In a wagging toy this gear turns a crank through a slipping clutch, so that a child can hold the toy still. Heights are from the crank's lower face, up positive.

- Pinion: nylon, 10 teeth of module 0.4, shifted by +0.3 module, axis 10 mm away, teeth from −3.0 to +0.5 mm. A hub beneath it ends at −3.0 mm and reaches under this gear. Ratio 4 to 1.
- Crank: eight pockets in its lower face, 0.5 mm deep with 35° flanks, open from radius 2.1 mm to the rim at 4.2 mm.
- Shaft: 2 mm steel, fast to the crank; this gear must slip on it.
- Spring: 4.2 mm outside, bearing at −2.2 mm with about 4.5 N upwards.
- Wagging takes 2 mN m; the stalled motor gives 27 or more. Slip between these.
- 146 rpm, greased. Make 100,000 a year.

Slip torque decides the clutch face. Eight teeth stand at a mean radius of 3 mm with 35° flanks: 4.5 N × 3 mm × tan 35° = 9.5 mN m before friction. That is well above the 2 needed and well below the motor's stall.

The teeth are 0.45 mm high, 0.05 less than the pockets are deep, so they seat on their flanks. They span radii of 2.4 to 3.6 mm and end short of the rim.

The ratio asks for 40 teeth. The profile is shifted inwards by 0.2 module, and the teeth are long, so they stay in mesh over the play of moulded bearings. The gear is a flat disc 2.2 mm thick, which fills the height between crank and spring. When it slips it drops 0.45 mm and still clears the pinion's hub by 0.35 mm.

Acetal slides on steel and nylon. The gear is injection moulded and drawn along its axis. Its bore is 2.1 mm, free on the shaft.

The model, in FreeCAD:

```python
"""Crank gear."""

import math
import FreeCAD as App
import Part
from FreeCAD import Vector

MODULE, BACKLASH = 0.4, 0.1
GEAR_FORM = (-0.2, 1.25, 1.35)
GEAR_TEETH = 40
GEAR_W = 2.2
CLUTCH_TEETH, CLUTCH_H, CLUTCH_RAMP, CLUTCH_R = 8, 0.45, 35, (2.4, 3.6)
CRANK_SHAFT = (2, 14)
PIN_PLAY = 0.1
LEAD = math.pi * MODULE


def bore(d, length, lead):
    """A straight hole with a lead-in at its mouth."""
    straight = Part.makeCylinder(d / 2, length - lead)
    mouth = Part.makeCone(d / 2, d / 2 + lead, lead, Vector(0, 0, length - lead))
    return straight.fuse(mouth)


def gear_outline(teeth, shift=0.0, addendum=1.1, dedendum=1.25):
    """Involute teeth of 20 degrees, the first on +x. They are long, to stay in mesh over the play of moulded bearings."""
    pitch, pressure = MODULE * teeth / 2, math.radians(20)
    base, tip, root = pitch * math.cos(pressure), pitch + MODULE * (addendum + shift), pitch - MODULE * (dedendum - shift)
    involute = lambda a: math.tan(a) - a
    half = lambda r: (LEAD / 2 + 2 * shift * MODULE * math.tan(pressure) - BACKLASH / 2) / (2 * pitch) + involute(pressure) - involute(math.acos(min(base / r, 1)))
    at = lambda r, a: Vector(r * math.cos(a), r * math.sin(a), 0)
    radii, edges = (root, base, (base + tip) / 2, tip), []
    for k in range(teeth):
        turn = math.tau * k / teeth
        rising, falling = ([at(r, turn + side * half(r)) for r in radii] for side in (-1, 1))
        following = at(root, turn + math.tau / teeth - half(root))
        edges += [
            Part.LineSegment(rising[0], rising[1]).toShape(),
            Part.Arc(rising[1], rising[2], rising[3]).toShape(),
            Part.LineSegment(rising[3], falling[3]).toShape(),
            Part.Arc(falling[3], falling[2], falling[1]).toShape(),
            Part.LineSegment(falling[1], falling[0]).toShape(),
            Part.LineSegment(falling[0], following).toShape(),
        ]
    return Part.Wire(edges)


def clutch_teeth(radii=CLUTCH_R, height=CLUTCH_H):
    """A ring of face teeth that stand on z = 0 and widen with the radius; longer and higher, they are the pockets."""
    slope, middle = math.tan(math.radians(CLUTCH_RAMP)), sum(CLUTCH_R) / 2
    half = lambda r, z: (0.15 + (CLUTCH_H - z) / slope) * r / middle
    sections = []
    for r in radii:
        points = [Vector(r, side * half(r, z), z) for side in (1, -1) for z in (-0.05, height)[::side]]
        sections.append(Part.makePolygon(points + points[:1]))
    tooth = Part.makeLoft(sections, True, True)
    return [tooth.rotated(Vector(0, 0, 0), Vector(0, 0, 1), 360 * (k + 0.5) / CLUTCH_TEETH) for k in range(CLUTCH_TEETH)]


def make_crank_gear():
    """Free on the crank's shaft; the spring presses its face teeth into the crank. Here z = 0 is the gear's lower face, and the crank's lower face is at z = 2.2."""
    gear = Part.Face(gear_outline(GEAR_TEETH, *GEAR_FORM)).extrude(Vector(0, 0, GEAR_W))
    gear = gear.multiFuse([tooth.translated(Vector(0, 0, GEAR_W)) for tooth in clutch_teeth()])
    return gear.cut(bore(CRANK_SHAFT[0] + PIN_PLAY, GEAR_W, 0.2))


result = make_crank_gear()
Part.show(result)
```
